Top plate of a take-out robot's traverse beam, on which a carriage runs. Datum: x from the beam's centreline, y from the mounting foot's centre, z from the end stops' seats.

- Closes a trough bent from steel plate, with walls at x ±62 to ±70, y −1,830 to 345.
- Two size 25 rails, 23 mm wide and 2,000 long, centred at x ±58, y −785, undersides at z −4. Each has 34 M6 screws at 60 mm that reach 12 mm below it.
- End stops at y −1,785 and 240: four M8 each, 24 × 22 mm.
- Twelve M10 screws in the trough, heads 16 mm, are driven from above: x ±34, y 10 to −1,140 in steps of 230.
- End caps: M4 at x ±18, 12 mm from each end.
- Switch cam: five M4 in the +x edge, z −11, y −1,385 to −425.
- Overhanging arms lift one rail with about 5 kN and press the other with about 6 kN.
- 300 a year.

The rails must lie parallel on a plate that gets welded, so the accurate faces have to come last. I use sawn S235 flat bar, which welds to the trough. After stress relief the top, both seats and all threads in them are milled in one set-up.

The bed is 140 mm wide and 18 thick. The seats lie 4 mm lower, which leaves 14 mm of steel: enough for the 12 mm, two diameters, that each M6 rail screw reaches in. The same 4 mm step is a shoulder at x ±46.5, against which each rail is pushed before it is screwed down, so no gauge is needed to align it.

Twelve 18 mm holes let the M10 heads and their key through. The end stops stand on the full 18 mm between the shoulders. The cam's M4 threads sit halfway up the 14 mm edge.

The part in FreeCAD (millimetres):

```python
"""Rail bed. Closes the beam and carries its rails; z = 0 is its top."""

import FreeCAD as App
import Part
from FreeCAD import Vector

PITCH = {3: 0.5, 4: 0.7, 5: 0.8, 6: 1, 8: 1.25, 10: 1.5}
HEAD_ROOM = {3: 6.5, 4: 8, 5: 9.5, 6: 11, 8: 15, 10: 18}
BUFFER_H = 20

GUIDE_25_WIDTH = 23
GUIDE_25_SCREW = 6
RAIL_PITCH = 60


def grid(dx, dy, x=0, y=0):
    """The four corners of a hole pattern."""
    return [(x + i * dx / 2, y + j * dy / 2) for i in (-1, 1) for j in (-1, 1)]


def rail_holes(length):
    count = int((length - 16) // RAIL_PITCH) + 1
    return [(k - (count - 1) / 2) * RAIL_PITCH for k in range(count)]


BASE_W = 140
BEAM_Z = 340
BEAM_H = 90
BED_T = 18
BEAM_TOP = BEAM_Z + BEAM_H
BEAM_Y = (-1830, 345)
BEAM_SCREWS = [(x, y) for x in (-34, 34) for y in range(10, -1200, -230)]
RAIL_X, RAIL_SEAT, Z_RAIL_L, Z_RAIL_Y = 58, BEAM_TOP - 4, 2000, -785
Z_RANGE = (-40, 1510)  # buffer to buffer; the controller uses 1500
STOP_T = 40
STOP_SCREWS = grid(24, 22)  # M8
ZONE_Y = -905
ZONE_Z = 419
ZONE_SCREWS = range(-480, 481, 240)
Z_CAP_SCREWS, Z_CAP_REACH = (-18, 18), 12
FRAME_Y = -55
FRAME_W = 360
PROFILE_X = (-1120, 238)
FRONT, BACK = FRAME_Y - FRAME_W / 2, FRAME_Y + FRAME_W / 2

PRODUCT_ARM_X = -943  # of the first stage's outer face
PRODUCT_ARM_STROKE = (-28, 492)  # crosswise, along +x
PLATE_U = -94
X = Vector(1, 0, 0)
Z = Vector(0, 0, 1)


def block(x0, x1, y0, y1, z0, z1):
    corner = Vector(min(x0, x1), min(y0, y1), min(z0, z1))
    return Part.makeBox(abs(x1 - x0), abs(y1 - y0), abs(z1 - z0), corner)


def level(points, z):
    return [(x, y, z) for x, y in points]


def drill(points, way, d, depth):
    return [Part.makeCylinder(d / 2, depth, Vector(*p), way) for p in points]


def tap(points, way, m, depth):
    """A blind thread, with its core hole three pitches deeper."""
    return (drill(points, way, m, depth)
            + drill(points, way, round(m - PITCH[m], 1), depth + 3 * PITCH[m]))


def stop_places():
    """The middles of the traverse's two end stops, along y; the second stands back to leave the belt's tensioner room."""
    reach = BUFFER_H + STOP_T / 2
    return FRONT - Z_RANGE[1] - reach, BACK - Z_RANGE[0] + reach + outer_stop_length()


def outer_stop_length():
    return PRODUCT_ARM_X + PLATE_U + PRODUCT_ARM_STROKE[0] - BUFFER_H - PROFILE_X[0]


half = BASE_W / 2
bed = block(-half, half, *BEAM_Y, -BED_T, 0)
for side in (-1, 1):  # rail seats, each with a shoulder
    bed = bed.cut(block(side * (RAIL_X - GUIDE_25_WIDTH / 2), side * half, *BEAM_Y, RAIL_SEAT - BEAM_TOP, 0))
bed = bed.cut(drill([(x, Z_RAIL_Y + y, 0) for x in (-RAIL_X, RAIL_X) for y in rail_holes(Z_RAIL_L)], -Z, GUIDE_25_SCREW, BED_T))
bed = bed.cut(drill([(x, at + y, 0) for at in stop_places() for x, y in STOP_SCREWS], -Z, 8, BED_T))
bed = bed.cut(drill(level(BEAM_SCREWS, 0), -Z, HEAD_ROOM[10], BED_T))  # way in for the pedestal screws
bed = bed.cut(drill([(x, y, 0) for x in Z_CAP_SCREWS for y in (BEAM_Y[0] + Z_CAP_REACH, BEAM_Y[1] - Z_CAP_REACH)], -Z, 4, BED_T))
bed = bed.cut(tap([(half, ZONE_Y + y, ZONE_Z - BEAM_TOP) for y in ZONE_SCREWS], -X, 4, 8))

result = bed
Part.show(result)
```
